Behind the panel of an air shower, each swivelling nozzle needs a holder that presses a sponge ring on its ball, so that the ball seals and stays where it is aimed. From the panel's back face, the 70 mm ball has its centre 34.15 mm behind, and the ring, of 6 mm cord and 62 mm bore, has its middle 49.15 mm behind and should be squeezed by about 0.9 mm from each side; the panel has a 92 mm hole there, with three M4 studs round it on a 106 mm circle. The ball tilts 22.5 degrees each way and draws 0.0177 m³/s of filtered air from behind, where the space is free for 147 mm; 1920 holders are needed a year, without moulds or press tools.

The ring has to be held from behind and from outside, and air must still reach the ball. A round cup with an open floor does both. I spin it from 1 mm stainless 304 on a turned former, then drill and passivate it, so no coating can flake into the filtered air.

The floor lies 51.25 mm behind the panel. The ring's back would reach 52.15 mm, so it is squeezed by 0.9 mm. The wall narrows from 90 mm at the panel to about 72 mm at the floor, where it presses the ring inward by nearly as much. This taper lets the cup slip off its former, and leaves over 3 mm between wall and ball.

The floor's opening is 64 mm. The ball measures 61 mm across at that depth, so it turns freely with 1.3 mm all round, and a ledge remains under the ring.

The flange is 120 mm across and lies flat on the panel. Three 4.5 mm holes fit the studs.

CAD program (build123d, mm):

```python
"""Nozzle cup. Retaining cup behind the panel; it presses the liner on the ball"""

import math
from build123d import *

PANEL = 1.5
CLEAR = {3: 3.4, 4: 4.5, 5: 5.5, 6: 6.6, 8: 9}


def polar(radius, degrees):
    return radius * math.cos(math.radians(degrees)), radius * math.sin(math.radians(degrees))


def ring(count, diameter, start=0):
    return [polar(diameter / 2, start + 360 * k / count) for k in range(count)]


BALL_R = 35
SPUN = 1
NOZZLE_D, NOZZLE_HOLE, SEAT_R, SEAT_DEPTH = 120, 92, 27.5, 14
NOZZLE_STUDS = ring(3, 106, 90)
BALL_DEPTH = SEAT_DEPTH + math.sqrt(BALL_R**2 - SEAT_R**2)
LINER_BORE, LINER_CORD, LINER_BACK, LINER_SQUEEZE, CUP_BORE = 62, 6, 15, 0.9, 64  # the sponge ring is squeezed so much from each side


def drill(places, diameter, on=Location(), depth=None):
    """Holes at places on a plane of the piece in work: right through, or so deep to each side of the plane."""
    with Locations(*[on * Pos(*place) for place in places]):
        Hole(diameter / 2, depth)


def outline(corners):
    """A sketch through corners (x, y) or (x, y, radius), listed anticlockwise."""
    with BuildSketch(mode=Mode.PRIVATE) as shape:
        Polygon(*[corner[:2] for corner in corners], align=None)
        for x, y, radius in [corner for corner in corners if len(corner) == 3]:
            fillet(shape.vertices().sort_by_distance((x, y, 0))[0], radius)
    return shape.sketch


def folded(points, gauge, radii=None):
    """Section of folded sheet. The points run along one face, the metal lies to their left; inside radii of one gauge unless given."""
    points = [Vector(*point) for point in points]
    normals = [(b - a).normalized().rotate(Axis.Z, 90) for a, b in zip(points, points[1:])]
    near, far = [], []
    for k, point in enumerate(points):
        before, after = normals[max(k - 1, 0)], normals[min(k, len(normals) - 1)]
        other = point + (before + after) * (gauge / (1 + before.dot(after)))
        near.append((point.X, point.Y))
        far.append((other.X, other.Y))
        if 0 < k < len(points) - 1:
            radius, left = radii[k - 1] if radii else gauge, before.cross(after).Z > 0
            near[-1] += (radius + gauge * left,)
            far[-1] += (radius + gauge * (not left),)
    return outline(near + far[::-1])


floor = PANEL - BALL_DEPTH - LINER_BACK - LINER_CORD / 2 + LINER_SQUEEZE
corner = LINER_BORE / 2 + LINER_CORD - LINER_SQUEEZE - 0.3
with BuildPart() as cup:
    revolve(Plane.XZ * folded([(NOZZLE_D / 2, 0), (NOZZLE_HOLE / 2 - 1, 0), (corner, floor), (CUP_BORE / 2, floor)], SPUN, [2, 2]), Axis.Z)
    drill(NOZZLE_STUDS, CLEAR[4])

result = cup.part
```
